The winch on our drone needs a shaft between gearmotor and spool, 20 a year. Take the gearmotor's face as zero and measure along the axis.

The motor's own shaft is 6 mm in diameter, with a flat, and ends at 18 mm. The spool has a 12.03 mm bore from 21 to 40.5 mm and must run true; an M3 screw crosses it at 25 mm. A sealed 8 x 16 x 5 mm bearing sits in the frame from 42 to 47 mm, followed by a 1 mm spacer and a retaining clip. Only the bearing's inner ring may touch the shaft; it is 10.6 mm outside.

The brake can load the shaft with 1.9 N m, and the line pulls sideways with up to 164 N at 35 mm. Shaft and bearing go in together from the bearing's side, through its 16 mm seat. Outdoor use.

I start from 12 mm bright bar in stainless 303. The bar's own surface fits the spool's 12.03 mm bore, so the long middle needs no turning, and it passes the 16 mm seat.

The motor end is bored 6 mm, 13 mm deep, and slides over the motor's shaft. An M4 set screw bears on the flat. The spool's M3 screw goes through a tapped cross hole; at 1.9 N m it carries 1.9 / 0.012 = 158 N at each side of the shaft, which is light work for it.

At the other end only the last 9 mm are a journal, 8.005 mm for a light press in the bearing. A 10.4 mm shoulder, 1 mm long, stands before it. The full 12 mm would reach past the 10.6 mm inner ring and rub on the seal. Beyond bearing and spacer, a groove 6 mm in diameter and 0.75 mm wide takes an E-clip.

CAD program (CadQuery, mm):

```python
"""Spool shaft, along y. The gearmotor's face lies at y = -15, so the brief's places are y + 15."""

import cadquery as cq

LEAD_IN = 0.5
SPOOL_SCREW_Y = 10
SHAFT_D, SHAFT_STEP_D, JOURNAL_D, SHAFT_FROM, SHAFT_TO, SET_SCREW_Y = 12, 10.4, 8.005, -9, 36, -2  # journal 8 k5
SHAFT_BORE, SHAFT_BORE_L, SET_SCREW_D, CIRCLIP_Y, CIRCLIP_GROOVE = 6, 13, 4, 33.3, (6, 0.75)  # groove for DIN 6799 size 6
BEARING_Y = 27


def shaft_profile():
    """Radius and y, from the coupling's end. Only the last 9 mm are a journal."""
    r, body, step = JOURNAL_D / 2, SHAFT_D / 2, SHAFT_STEP_D / 2
    return [(body - LEAD_IN, SHAFT_FROM), (body, SHAFT_FROM + LEAD_IN), (body, BEARING_Y - 1), (step, BEARING_Y - 1), (step, BEARING_Y), (r, BEARING_Y), (r, SHAFT_TO - LEAD_IN), (r - LEAD_IN, SHAFT_TO)]


floor = SHAFT_FROM + SHAFT_BORE_L
shaft = (
    cq.Workplane("XY")
    .polyline([(0, floor + 0.3 * SHAFT_BORE), (SHAFT_BORE / 2, floor), (SHAFT_BORE / 2, SHAFT_FROM), *shaft_profile(), (0, SHAFT_TO)])
    .close()
    .revolve(360, (0, 0, 0), (0, 1, 0))
)
circlip_groove = (
    cq.Workplane("XZ", origin=(0, CIRCLIP_Y, 0))
    .circle(CIRCLIP_GROOVE[0] / 2 + 2)
    .circle(CIRCLIP_GROOVE[0] / 2)
    .extrude(-CIRCLIP_GROOVE[1])
)
spool_screw = cq.Workplane("XY").center(0, SPOOL_SCREW_Y).circle(3 / 2).extrude(SHAFT_D, both=True)
set_screw = cq.Workplane("XY").center(0, SET_SCREW_Y).circle(SET_SCREW_D / 2).extrude(-SHAFT_D)

result = shaft.cut(circlip_groove).cut(spool_screw).cut(set_screw)
```
